- Clamps a vertical thruster to an underwater hull from outside, and houses its bearing and shaft seal.
- Datum: top face of a spacer on the hull; up is plus. Spacer: 31 mm outside, 22 mm bore, 6 mm thick. A recess in its top, 26.6 mm across and 1.4 mm deep, holds a 21.95 × 1.78 O-ring. Another in its underside, 28.4 mm across and 2 mm deep, holds a 21.89 × 2.62 O-ring on the hull; neither recess has an inner wall.
- From inside the hull comes the motor bracket's neck: M18 × 1 up to +0.5, then a 15.95 mm nose up to +5. A ball bearing, 13 mm outside, lies flush in the nose and must be kept in. A clip 7 mm across turns with the shaft up to +5.6.
- Shaft: 5 mm. Its seal cartridge stands on a floor at +8: 15.75 mm across, widening to 18 mm at 9.3 mm above the floor, with a 12.42 × 1.78 O-ring. The floor also backs a 9 mm lip seal.
- Room: 45 mm across.
- Sea at 0.75 MPa; propeller thrust 4 N either way.
- 300 a year.

This one piece acts as nut, bearing cover and seal housing. All its working faces share one axis, so it is turned from 6061, then anodised against the sea.

A 21.9 mm spigot enters the spacer down to -5.6 and holds both O-rings in place from inside. An M18 × 1 thread in it pulls the motor bracket up against the hull. The 31 mm flange closes the spacer's upper recess and squeezes the O-ring there 21%, metal to metal.

Above the thread, a 16 mm bore centres on the bracket's nose. A shoulder at +5.1 keeps the bearing in, 0.1 mm above it; its 10.5 mm opening clears the turning clip. Next comes the cartridge's floor with a 5.5 mm shaft hole, which backs the lip seal.

The cavity is 15.8 mm across and 9 mm deep, so the cartridge seats before its wider part touches the tip. The mouth flares to lead the O-ring in. Outside, the cone tapers to 21 mm for the water's sake, and two flats of 27 mm take a spanner.

CAD program (FreeCAD, mm):

```python
"""Vertical cone. z = 0 is the motor's face, 19 mm below the spacer's top face; up is plus."""

import math
import FreeCAD as App
import Part
from FreeCAD import Vector

LIFT_FACE = 37  # its motor's face above the hull axis
EDGE = 0.3
HULL_FLAT = 50
SHAFT_D = 5
BEARING_W = 4
BEARING_Z = 20
NOSE_D = 16
NOSE_END = BEARING_Z + BEARING_W
CAVITY_D, CAVITY_Z, CONE_TIP, CONE_TIP_D, CONE_THROAT = 15.8, 27, 36, 21, 10.5
BACKING_Z, BACKING_D = 25.2, SHAFT_D + 0.5  # the cavity's floor backs the inner lip seal
CONE_MOUTH = [(NOSE_D, NOSE_END + 0.1), (CONE_THROAT, NOSE_END + 0.1), (CONE_THROAT, BACKING_Z), (BACKING_D, BACKING_Z), (BACKING_D, CAVITY_Z),
              (CAVITY_D, CAVITY_Z), (CAVITY_D, CONE_TIP - 2), (CAVITY_D + 1.4, CONE_TIP)]
NECK_D, LIFT_SEAT, LIFT_SPACER_D, LIFT_SPACER_T, LIFT_SPIGOT, LIFT_AF = 18, HULL_FLAT - LIFT_FACE, 31, 6, 22, 27
LIFT_BASE = LIFT_SEAT + LIFT_SPACER_T
LIFT_CONE_OUT = [(LIFT_SPIGOT - 0.1, LIFT_SEAT + 0.4, EDGE), (LIFT_SPIGOT - 0.1, LIFT_BASE), (LIFT_SPACER_D, LIFT_BASE, EDGE), (LIFT_SPACER_D, LIFT_BASE + 7), (CONE_TIP_D, CONE_TIP)]
LIFT_CONE_IN = [(NECK_D, LIFT_SEAT + 0.4), (NECK_D, LIFT_BASE + 2), (NOSE_D, LIFT_BASE + 2, 0.2)] + CONE_MOUTH
LIFT_CONE_RELIEF = (NECK_D + 0.4, LIFT_BASE, LIFT_BASE + 2)
LIFT_FLATS_Z = LIFT_BASE + 2


def chamfered(rows, inside=False):
    """A turned outline with its chamfers worked in, as (diameter, z)."""
    far = 1000 if inside else 0
    path = [(far, rows[0][1]), *rows, (far, rows[-1][1])]
    out = []
    for before, (d, z, *size), after in zip(path, path[1:], path[2:]):
        for other in (before, after) if size else ():
            share = size[0] / math.hypot((other[0] - d) / 2, other[1] - z)
            out.append((d + (other[0] - d) * share, z + (other[1] - z) * share))
        if not size:
            out.append((d, z))
    return out


def half_section(outside, inside):
    """The face that a turned piece is revolved from."""
    outline = chamfered(outside) + chamfered(inside, True)[::-1]
    points = [Vector(d / 2, 0, z) for d, z in outline]
    return Part.Face(Part.makePolygon(points + points[:1]))


cone = half_section(LIFT_CONE_OUT, LIFT_CONE_IN).revolve(Vector(0, 0, 0), Vector(0, 0, 1), 360)

relief_d, start, end = LIFT_CONE_RELIEF
cone = cone.cut(Part.makeCylinder(relief_d / 2, end - start, Vector(0, 0, start)))

for y in (-LIFT_AF / 2 - 10, LIFT_AF / 2):
    cone = cone.cut(Part.makeBox(LIFT_SPACER_D, 10, 20, Vector(-LIFT_SPACER_D / 2, y, LIFT_FLATS_Z)))

result = cone.removeSplitter()
Part.show(result)
```
